Two idle rollers turn a toothed belt out of a travelling boom to its pulley and back. Design the roller body.

The belt is 50 mm wide and runs with its smooth back on the roller, wrapped by 80°. Its straight run must pass 40 mm from the axle's centre. Each body turns on two 6204-2RS C4 bearings (47 outside, 14 wide) on a fixed axle; a spacer holds their inner rings 22 mm apart. The pull on one roller reaches 3.1 kN and always points the same way. The belt moves at 4 m/s and reverses at 25 m/s², so keep inertia down. The pocket around it is 56 mm high and 90 mm across. Temperature: 10 to 50 °C. 800 a year.

The belt's line fixes the diameter at 80 mm. A width of 52 mm carries the whole belt with 1 mm to spare at each side and fits the pocket. The face is plain, with no rims.

6061-T6 keeps the body near 0.5 kg; steel would make it 1.4 kg, to be reversed at every stroke.

Since the load stands still while the body turns, the outer rings would creep in a loose seat. The seats are bored 0.028 mm under 47 mm, and the bearings go in with retaining compound. Aluminium outgrows steel by about 47 × 11 × 10⁻⁶ × 30 = 0.016 mm at 50 °C, so 0.012 mm of grip remains on a ring of full size. The loosest pair, a P6 seat 0.021 mm under 47 mm and a ring 0.011 mm under, starts with only 0.010 mm and ends 0.006 mm loose; there the compound alone must hold the ring, so it may not be left out.

Between the seats a shoulder of 41 mm bore is 22 mm long, as long as the spacer, so the rings aren't strained sideways. Each bearing sits 1 mm inside the end. The drum, one seat and the shoulder are turned in one chucking, the other seat in soft jaws gripping the drum.

CAD program (FreeCAD, mm):

```python
"""Roller."""

import FreeCAD as App
import Part
from FreeCAD import Vector

LEAD_IN = 0.5
BOOM_H = 94.0
BELT_Z = BOOM_H / 2
ROLLER_D, DRUM_W = 80.0, 52.0
DRUM_Z = BELT_Z - DRUM_W / 2
ROLLER_BEARING = (20.0, 47.0, 14.0, 28.6)  # 6204-2RS
ROLLER_SEAT = ROLLER_BEARING[1] - 0.028  # 47 P6 and retaining compound: the outer rings turn under the load, and stay fast at 60 C; C4 clearance allows for it
ROLLER_INSET, ROLLER_BORE = 1.0, 41.0  # both outer rings stop on a shoulder as long as the spacer
ROLLER_Z = (DRUM_Z + ROLLER_INSET, DRUM_Z + DRUM_W - ROLLER_INSET - ROLLER_BEARING[2])
SPACER_L = ROLLER_Z[1] - ROLLER_Z[0] - ROLLER_BEARING[2]


def ring_outline(bore, outside, length, edge):
    a, b = bore / 2, outside / 2
    return [(a + edge, 0), (b - edge, 0), (b, edge), (b, length - edge), (b - edge, length), (a + edge, length), (a, length - edge), (a, edge)]


SHOULDER = (ROLLER_INSET + ROLLER_BEARING[2], ROLLER_INSET + ROLLER_BEARING[2] + SPACER_L)  # from the roller's face

outline = ring_outline(ROLLER_SEAT, ROLLER_D, DRUM_W, LEAD_IN)
# the shoulder stands inwards from the seat, between the outline's last two points
outline[7:7] = [
    (ROLLER_SEAT / 2, SHOULDER[1]),
    (ROLLER_BORE / 2, SHOULDER[1]),
    (ROLLER_BORE / 2, SHOULDER[0]),
    (ROLLER_SEAT / 2, SHOULDER[0]),
]
points = [Vector(r, 0, z) for r, z in outline]
profile = Part.Face(Part.makePolygon(points + points[:1]))
piece = profile.revolve(Vector(0, 0, 0), Vector(0, 0, 1), 360)

result = piece
Part.show(result)
```
